Each of the four feet of a cargo drone needs a stay that ties it back to the deck's support, so that a sideways scrape at touchdown doesn't bend the post.

Measure radii from the aircraft's centre and heights from the ground. The post stands at radius 707 mm in a foot cup of 44 mm outside diameter and 30.2 mm bore. A 20.2 mm cross hole, 23 mm up, points to the centre. The deck bearer is a 20 mm square tube lying across the stay's path at radius 373 mm, its underside 148 mm up. A 2 mm web will later fill the corner between stay and post.

Allow for 280 N sideways at the foot: half of its 557 N share of the weight. It lives outdoors, in rain and grit. We need 240 a year.

The foot and the bearer lie at different heights, so the stay has to climb: its axis goes from 23 to 138 mm, where its top touches the bearer. One bent tube does this without a joint. I use 6061-T6, 20 x 1.5 mm, which fits the foot's hole and welds to the frame.

Two bends of 28 degrees in one plane keep the bending simple. The 80 mm radius, four diameters, stretches the outer wall by 10/80, or 12.5%. That is about all that T6 can give before it cracks, so the tube is bent as T4 and aged to T6 afterwards. The upper straight runs from radius 388 to 356 mm, so the bearer's full width, 363 to 383 mm, lies on straight tube and can be welded along both sides. At the other end the tube stops flush with the foot's bore and leaves the post free to enter.

If the stay took the side load alone, 280 N x 138 mm, from the ground to its upper run, would bend it with 39 N m, or 103 MPa. Beside a weld 6061-T6 yields at about 105 MPa, so the stay alone has no margin. The web lowers the stress, and must be welded in before the first landing.

The model, in build123d:

```python
"""Foot stay."""

import math
from build123d import *

HALF = 500  # from the middle to each face of the frame
POST_R = HALF * math.sqrt(2)
POST_D = 30
LOW_Z = 158
FOOT_PAD_T = 10
STAY_D, STAY_WALL, STAY_Z, STAY_ANGLE, STAY_BEND = 20, 1.5, FOOT_PAD_T + 13, 28, 80
STAY_HEEL, STAY_END = 624, 356  # radii at which the stay turns up, and ends
BEARER = 20
DECK_Z = LOW_Z + BEARER / 2
CUT = Mode.SUBTRACT


def sin(degrees):
    return math.sin(math.radians(degrees))


def cos(degrees):
    return math.cos(math.radians(degrees))


def round_tube(d, wall, plane=Plane.XY):
    with BuildSketch(plane) as section:
        Circle(d / 2)
        Circle(d / 2 - wall, mode=CUT)
    return section.sketch


def stay_corners():
    top = DECK_Z - BEARER - STAY_D / 2
    knee = STAY_HEEL - (top - STAY_Z) * cos(STAY_ANGLE) / sin(STAY_ANGLE)
    return [(POST_R - POST_D / 2, STAY_Z), (STAY_HEEL, STAY_Z), (knee, top), (STAY_END, top)]


corners = stay_corners()
with BuildPart() as stay:
    with BuildLine(Plane.XZ) as path:
        FilletPolyline(*corners, radius=STAY_BEND)
    sweep(round_tube(STAY_D, STAY_WALL, Plane((corners[0][0], 0, STAY_Z), z_dir=(1, 0, 0))), path.line)

result = stay.part
```
